This plate closes the rear of a robot's base and holds everything the user plugs in there. Datum: middle of the rear face at table level, z up.

The face is 164 wide and 187 high, with an opening at y ±65, z 18 to 150, and M4 threads at y ±75, z 20, 95 and 170. Two stop screws at y ±51, z 167 must be hidden.

It carries:
- four round sockets: 28 mm barrel with a flat 13 mm from its centre, 36 mm flange, nut 32 across flats;
- two M12 air unions;
- a 16 mm push button;
- a circuit board 62 × 36 behind it, four M3 holes at 54 × 28;
- an M4 earth point, and an M4 clip for a 14.5 mm battery cell.

Plugs are pushed in by hand with about 100 N. Dry hall, frequent handling; 300 yearly.

Hands, plugs and tools touch this plate daily, so I choose polished 304 stainless, which needs no coating and gives the earth point bare metal. It is laser-cut from 2 mm sheet; holes for standoffs and studs are drilled in a jig.

The plate is 164 × 186 mm and starts 1 mm above the table, so the base, not the plate, stands on it. It covers the stop screws.

The sockets sit at y ±42, z 82 and 128. Their nuts, 37 mm over the corners, stay inside the opening, and 10 mm remains between flanges. Each hole has a flat 13.2 mm from its centre, so a socket can't turn when its nut is tightened.

The air unions go up the middle. Board, cell and button share the lower row. Pressed-in standoffs and studs hold board, earth and clip, so no nuts are needed on the outside.

CAD program (FreeCAD, mm):

```python
"""Connector plate, drawn lying flat from the brief's datum: x is the brief's y, y is its z (up), and z points out of the base."""

import math
import FreeCAD as App
import Part
from FreeCAD import Vector

CLEAR = {3: 3.4, 4: 4.5, 5: 5.5, 6: 6.6, 8: 9.0}
BASE_W = 164
BASE_H = 187
PANEL_T, PANEL_LOW = 2, 1
PANEL_SCREWS = [(s * 75, z) for s in (-1, 1) for z in (20, 95, 170)]
SOCKET_HOLE = 28.4
SOCKET_FLAT = 13.2
SOCKET_Y, POWER_Z, SIGNAL_Z = 42, 128, 82
SOCKETS = {  # each has an insert and a key of its own, so that no plug fits another's socket
    "Motor socket A": dict(at=(SOCKET_Y, POWER_Z), pins=8, key=0, rating="500 V 13 A"),
    "Motor socket B": dict(at=(-SOCKET_Y, POWER_Z), pins=12, key=80, rating="500 V 13 A"),
    "Encoder socket": dict(at=(SOCKET_Y, SIGNAL_Z), pins=19, key=170, rating="250 V 5 A"),
    "Signal socket": dict(at=(-SOCKET_Y, SIGNAL_Z), pins=16, key=280, rating="250 V 5 A"),
}
SOCKET_PLACES = [socket["at"] for socket in SOCKETS.values()]
UNION_HOLE = 12.3
PANEL_UNIONS = [(0, 72), (0, 100)]
BUTTON_AT, BUTTON_HOLE = (50, 38), 16.3
EARTH_AT = (0, 126)
CELL_AT = (-40, 38)
CELL_CLIP = 16
BOARD_AT = (2, 40)
BOARD_HOLES = [(a * 27, b * 14) for a in (-1, 1) for b in (-1, 1)]
CLINCH_D = 4.2


def shifted(places, x, y=0):
    return [(x + u, y + v) for u, v in places]


def holes(places, d, depth):
    return [Part.makeCylinder(d / 2, depth, Vector(x, y, 0)) for x, y in places]


PANEL_POSTS = shifted(BOARD_HOLES, *BOARD_AT)
PANEL_STUDS = [EARTH_AT, (CELL_AT[0] - CELL_CLIP, CELL_AT[1])]


def panel_blank():
    box = Part.makeBox(BASE_W, BASE_H - PANEL_LOW, PANEL_T, Vector(-BASE_W / 2, PANEL_LOW, 0))
    corners = [e for e in box.Edges if e.BoundBox.ZLength > PANEL_T / 2]
    return box.makeFillet(1.5, corners)


def socket_cutout():
    """A round hole with a flat, which keeps the socket from turning."""
    r = SOCKET_HOLE / 2
    half = math.sqrt(r**2 - SOCKET_FLAT**2)
    left, right = Vector(-half, SOCKET_FLAT, 0), Vector(half, SOCKET_FLAT, 0)
    arc = Part.Arc(left, Vector(0, -r, 0), right).toShape()
    flat = Part.LineSegment(right, left).toShape()
    return Part.Face(Part.Wire([arc, flat])).extrude(Vector(0, 0, PANEL_T))


cutout = socket_cutout()
tools = [cutout.translated(Vector(x, y, 0)) for x, y in SOCKET_PLACES]
for places, d in ((PANEL_SCREWS, CLEAR[4]), (PANEL_UNIONS, UNION_HOLE), ([BUTTON_AT], BUTTON_HOLE)):
    tools += holes(places, d, PANEL_T)
tools += holes(PANEL_POSTS, CLINCH_D, PANEL_T)
tools += holes(PANEL_STUDS, 4, PANEL_T)

plate = panel_blank().cut(tools)

result = plate
Part.show(result)
```
